A masthead wind sensor sits on a sloping tube. This part holds the tube's low end and fixes it to the boat. Datum: middle of the mounting face, x forward, z up.

- Tube: 12.7 mm outside, rising forward at 20 degrees, axis at z = 36 over the datum. Its low end is upright, at x = -28. A 3.1 mm hole in its +y side, on the axis at x = -8, serves to lock it.
- A 5 mm lead from the tube's low end must leave at the back. Water from the tube must drain.
- Boat side: a flat plate of 75 x 65 mm with screws up to M6, or a 25.4 mm rail along x with 12.7 mm wide hose clamps.
- Load: 12 N sideways at x = 310, z = 140, about 3.5 N m where the tube leaves the part.
- Salt water, sun, -35 to +65 °C.
- 3,000 a year.

Two mountings and a 3.5 N m moment call for a stiff block. At 3,000 a year I mould it in PA6-GF30, cored from below, with flanks of about 2.7 mm and 3 mm end walls.

Three bulkheads, at x = 0 and ±17.2, carry the tube and are hollowed 4.5 mm to sit on the rail. Between them, two tunnels, 14.5 x 3 mm at the mouth, pass the hose clamps; the bulkheads tie the flanks together beside each strap. Four lugs have 7.5 x 11 mm slots for M6. The whole is 66.5 x 57 mm.

Two 2.9 mm tapping screws, 10 mm above the tube's axis, draw a slit in the roof shut. A flank boss, tapped M3, lets a screw reach the tube's hole.

The sloping seat is drilled after moulding, since no core from below could form it. The lead leaves through a 6 mm hole in the rear wall; water runs out under the arched ends.

The part in FreeCAD (millimetres):

```python
"""Foot."""

import FreeCAD as App
import Part
from FreeCAD import Vector
from math import cos, hypot, radians, sqrt, tan

DRAFT = 1
ARM_D, ARM_ANGLE = 12.7, 20
ARM_GAP = 1.5  # at each end; water leaves by the low one
SLOPE = tan(radians(ARM_ANGLE))
TILT = App.Rotation(Vector(0, 1, 0), -ARM_ANGLE)
HEAD_X, HEAD_Z = 310, 140.5
KINK_X = -23
FOOT_L, FOOT_W, BASE_W, BASE_T, COVE_H, COVE_R = 66.5, 20, 44, 3.5, 14.5, 12
FOOT_ROOF, FOOT_ROUND, SLIT_W, SLIT_ROUND = 14.5, 2, 2.5, 1
FOOT_WALL, END_WALL = 2.5, 3
CLAMP_X, CLAMP_RISE = (-16.5, 16.5), 10
CLAMP_SEAT = 7
LOCK_X = -8
LOCK_Y = 15
LOCK_BOSS_D = 7
LEAD_HOLE, LEAD_SINK = 6, 7.5  # in the rear wall
SEAT_DRILL = (40, -23)  # the arm's seat is drilled from here to there along its axis
LUG_X, LUG_Y, LUG_W, LUG_H, LUG_ROUND = 23, 28.5, 12.5, 7.5, 4.5
SLOT_Y, SLOT_W, SLOT_L = 20, 7.5, 11  # for M6 screws or smaller
STRAP_X, STRAP_W, STRAP_H = 8.7, 14.5, 3  # for half-inch hose clamps
STRAP_TAPER = 4  # flange and post thicken inward along the tunnels
BULKHEAD_X = (-17.2, 0, 17.2)  # they carry the arm, and tie the flanks together on each side of a strap
RAIL_D, SADDLE_H = 25.4, 4.5  # for a one-inch rail
ARCH_R, ARCH_H = 18, 10
ARM_Z = HEAD_Z - (HEAD_X + KINK_X) * SLOPE  # the arm's axis over the middle of the foot
ARM_START = -FOOT_L / 2 + END_WALL + 0.6 + ARM_GAP
EXIT = Vector(-FOOT_L / 2, 0, ARM_Z + ARM_START * SLOPE)
LOCK = App.Placement(Vector(LOCK_X, LOCK_Y, ARM_Z + LOCK_X * SLOPE), App.Rotation(Vector(1, 0, 0), -90))
FOOT_TOP = App.Placement(Vector(0, 0, ARM_Z + FOOT_ROOF), TILT)
FOOT_AXIS = App.Placement(Vector(0, 0, ARM_Z), TILT)
CLAMPS = [(x, ARM_Z + x * SLOPE + CLAMP_RISE) for x in CLAMP_X]


def lean(height, degrees=DRAFT):
    return abs(height) * tan(radians(degrees))


def placed(body, placement):
    body.Placement = placement * body.Placement
    return body


def polygon(corners):
    return Part.Face(Part.makePolygon(corners + corners[:1]))


def turned(*outline):
    """A body of revolution about z, from corners (r, z)."""
    return polygon([Vector(r, 0, z) for r, z in outline]).revolve(Vector(0, 0, 0), Vector(0, 0, 1), 360)


def pin(d, start, end, draft=0.6):
    """A round pin on z that is d across at its end and widens toward its start."""
    return turned((0, start), (d / 2 + lean(end - start, draft), start), (d / 2, end), (0, end))


def rounded(width, height, radius):
    """The outline of a rectangle with round corners, centred on the origin."""
    x, y = width / 2 - radius, height / 2 - radius
    arcs = [
        Part.makeCircle(radius, Vector(cx, cy, 0), Vector(0, 0, 1), 90 * i, 90 * i + 90)
        for i, (cx, cy) in enumerate([(x, y), (-x, y), (-x, -y), (x, -y)])
    ]
    edges = []
    for arc, following in zip(arcs, arcs[1:] + arcs[:1]):
        edges += [arc, Part.makeLine(arc.Vertexes[-1].Point, following.Vertexes[0].Point)]
    return Part.Wire(edges)


def drafted(width, height, radius, rise, draft=DRAFT):
    """A rounded block that stands on the origin and narrows upward."""
    inset = rise * tan(radians(draft))
    top = rounded(width - 2 * inset, height - 2 * inset, radius - inset)
    return Part.makeLoft([rounded(width, height, radius), top.translated(Vector(0, 0, rise))], True, True)


def trapezoid(bottom, top, height, x=0, z=0):
    """An upright trapezoid that stands on (x, z), extruded across the foot."""
    corners = [(-bottom / 2, 0), (bottom / 2, 0), (top / 2, height), (-top / 2, height)]
    face = polygon([Vector(x + dx, -BASE_W, z + dz) for dx, dz in corners])
    return face.extrude(Vector(0, 2 * BASE_W, 0))


def above_roof(depth=0):
    """All that lies above the foot's top, or above a plane at some depth under it."""
    box = Part.makeBox(4 * FOOT_L, 4 * FOOT_L, 2 * FOOT_L, Vector(-2 * FOOT_L, -2 * FOOT_L, -depth))
    return placed(box, FOOT_TOP)


def foot_wedge():
    """The foot's body with its flared base."""
    top = 70
    toe, neck = BASE_W / 2 - lean(BASE_T), FOOT_W / 2 + 0.4
    peak = neck - lean(top - COVE_H, 0.6)
    ends = trapezoid(FOOT_L, FOOT_L - 2 * lean(top, 0.6), top)

    # the middle of the cove's arc
    dy, dz = neck - toe, COVE_H - BASE_T
    chord = hypot(dy, dz)
    sagitta = COVE_R - sqrt(COVE_R**2 - (chord / 2) ** 2)
    cove = ((toe + neck) / 2 - sagitta * dz / chord, (BASE_T + COVE_H) / 2 + sagitta * dy / chord)

    flank = [(BASE_W / 2, 0), (toe, BASE_T), cove, (neck, COVE_H), (peak, top)]
    right = [Vector(-FOOT_L, y, z) for y, z in flank]
    left = [Vector(-FOOT_L, -y, z) for y, z in flank]
    curves = [
        Part.LineSegment(left[0], right[0]),
        Part.LineSegment(right[0], right[1]),
        Part.Arc(right[1], right[2], right[3]),
        Part.LineSegment(right[3], right[4]),
        Part.LineSegment(right[4], left[4]),
        Part.LineSegment(left[4], left[3]),
        Part.Arc(left[3], left[2], left[1]),
        Part.LineSegment(left[1], left[0]),
    ]
    profile = Part.Wire([curve.toShape() for curve in curves])
    wedge = Part.Face(profile).extrude(Vector(2 * FOOT_L, 0, 0)).common(ends).cut(above_roof())

    # all round the end walls and the top, but not along the ground
    edges = [e for e in wedge.Edges if e.BoundBox.ZLength > 1 or e.CenterOfMass.z > COVE_H + 1]
    return wedge.makeFillet(FOOT_ROUND, edges)


def foot_room():
    """The hollow under the foot, with its bulkheads, and a boss at each clamp screw."""
    top = 70
    length, width = FOOT_L - 2 * END_WALL, FOOT_W + 1 - 2 * FOOT_WALL
    flanks = trapezoid(width, width - 2 * lean(top), top).rotated(Vector(0, 0, 0), Vector(0, 0, 1), 90)
    room = trapezoid(length, length - 2 * lean(top), top).common(flanks).cut(above_roof(FOOT_WALL))
    room = room.makeFillet(0.8, [e for e in room.Edges if e.CenterOfMass.z > 1])
    hollow = drafted(LUG_W - FOOT_WALL, 2 * SLOT_Y - SLOT_L - 4, 1.5, LUG_H - FOOT_WALL)
    for x in (-LUG_X, LUG_X):
        room = room.fuse(hollow.translated(Vector(x, 0, 0)))
    for x in BULKHEAD_X:
        room = room.cut(trapezoid(FOOT_WALL, FOOT_WALL + 2 * lean(top, 0.6), top, x))
    for x, z in CLAMPS:
        boss = Part.makeCylinder(3.5, 2 * BASE_W, Vector(x, -BASE_W, z), Vector(0, 1, 0))
        web = trapezoid(7 - 2 * lean(10), 7, 10, x, z)
        room = room.cut(boss).cut(web)
    return room


def foot_saddle():
    """The seat of a rail across the bulkheads, and an arch in each end wall."""
    rail = Part.makeCylinder(
        RAIL_D / 2, 2 * FOOT_L, Vector(-FOOT_L, 0, SADDLE_H - RAIL_D / 2), Vector(1, 0, 0)
    )
    arches = [
        Part.makeCylinder(
            ARCH_R,
            2 * END_WALL,
            Vector(side * (FOOT_L / 2 - END_WALL - 0.8), 0, ARCH_H - ARCH_R),
            Vector(side, 0, -lean(1)),
        )
        for side in (-1, 1)
    ]
    return [rail, *arches]


def foot_slit():
    roof = FOOT_ROOF * cos(radians(ARM_ANGLE))
    width = SLIT_W - 0.3
    bottom, mouth = width / 2 - lean(20), width / 2 - lean(20 - roof)
    outline = [
        (-bottom, 0),
        (bottom, 0),
        (mouth, roof),
        (FOOT_W / 4, roof),
        (FOOT_W / 4, roof + 7),
        (-FOOT_W / 4, roof + 7),
        (-FOOT_W / 4, roof),
        (-mouth, roof),
    ]
    slit = polygon([Vector(-FOOT_L, y, z) for y, z in outline]).extrude(Vector(2 * FOOT_L, 0, 0))
    lips = [e for e in slit.Edges if abs(e.CenterOfMass.y) < 1.5 and abs(e.CenterOfMass.z - roof) < 0.5]
    return placed(slit.makeFillet(SLIT_ROUND, lips), FOOT_AXIS)


def foot_windows(side):
    """The strap tunnels and screw holes of the near (-1) or far (1) flank."""
    face, reach = FOOT_W / 2, BASE_W
    if side < 0:
        outline = (1.2, 0), (1.2, face - 2), (2.1, face - 2), (2.15, face - 1), (2.9, face - 1), (3.4, face - 0.4), (3.8, reach)
    else:
        outline = (1.55, 0), (1.65, CLAMP_SEAT), (3, CLAMP_SEAT), (3.4, reach)
    windows = []
    for end in (-1, 1):
        sections = []
        for y in (face / 2, reach):
            steep, slight = ((BASE_W / 2 - y) * lean(1, degrees) for degrees in (STRAP_TAPER, 0.6))
            shift, height = (steep - slight) / 2, STRAP_H - steep - slight
            centre = Vector(end * (STRAP_X + shift), side * y, BASE_T + STRAP_H / 2 + shift)
            section = rounded(STRAP_W - steep - slight, height, 0.4 * height)
            sections.append(placed(section, App.Placement(centre, App.Rotation(Vector(1, 0, 0), 90))))
        windows.append(Part.makeLoft(sections, True))
    for x, z in CLAMPS:
        clamp = App.Placement(Vector(x, 0, z), App.Rotation(Vector(1, 0, 0), -90 * side))
        windows.append(placed(turned((0, 0), *outline, (0, reach)), clamp))
    if side > 0:
        windows.append(placed(pin(2.1, reach - LOCK_Y, ARM_D / 2 - LOCK_Y), LOCK))
    return windows


def foot_moulding():
    foot = foot_wedge()
    lug = drafted(LUG_W, 2 * LUG_Y, LUG_ROUND, LUG_H)
    lug = lug.makeFillet(0.8, [e for e in lug.Edges if e.CenterOfMass.z > LUG_H - 1])
    for x in (-LUG_X, LUG_X):
        foot = foot.fuse(lug.translated(Vector(x, 0, 0)))
    slot = drafted(SLOT_W, SLOT_L, 2.5, LUG_H + 2, -DRAFT)
    for x in (-LUG_X, LUG_X):
        for y in (-SLOT_Y, SLOT_Y):
            foot = foot.cut(slot.translated(Vector(x, y, 0)))
    foot = foot.fuse(placed(pin(LOCK_BOSS_D, FOOT_W / 2 - LOCK_Y - 1, 0, 3), LOCK))
    for tool in (foot_room(), *foot_saddle(), foot_slit(), *foot_windows(-1), *foot_windows(1)):
        foot = foot.cut(tool)
    return foot


arm_seat = Part.makeCylinder(
    ARM_D / 2, SEAT_DRILL[0] - SEAT_DRILL[1], Vector(SEAT_DRILL[1], 0, 0), Vector(1, 0, 0)
)
lead_sink = Part.makeCone(
    LEAD_SINK / 2, LEAD_HOLE / 2, (LEAD_SINK - LEAD_HOLE) / 2, EXIT, Vector(1, 0, 0)
)
lead_hole = Part.makeCylinder(LEAD_HOLE / 2, 2 * END_WALL, EXIT, Vector(1, 0, 0))

result = (
    foot_moulding()
    .cut(placed(arm_seat, FOOT_AXIS))
    .cut(Part.makeCylinder(3 / 2, LOCK_Y, LOCK.Base, Vector(0, -1, 0)))  # tapped M3
    .cut(lead_sink)
    .cut(lead_hole)
    .removeSplitter()
)
Part.show(result)
```
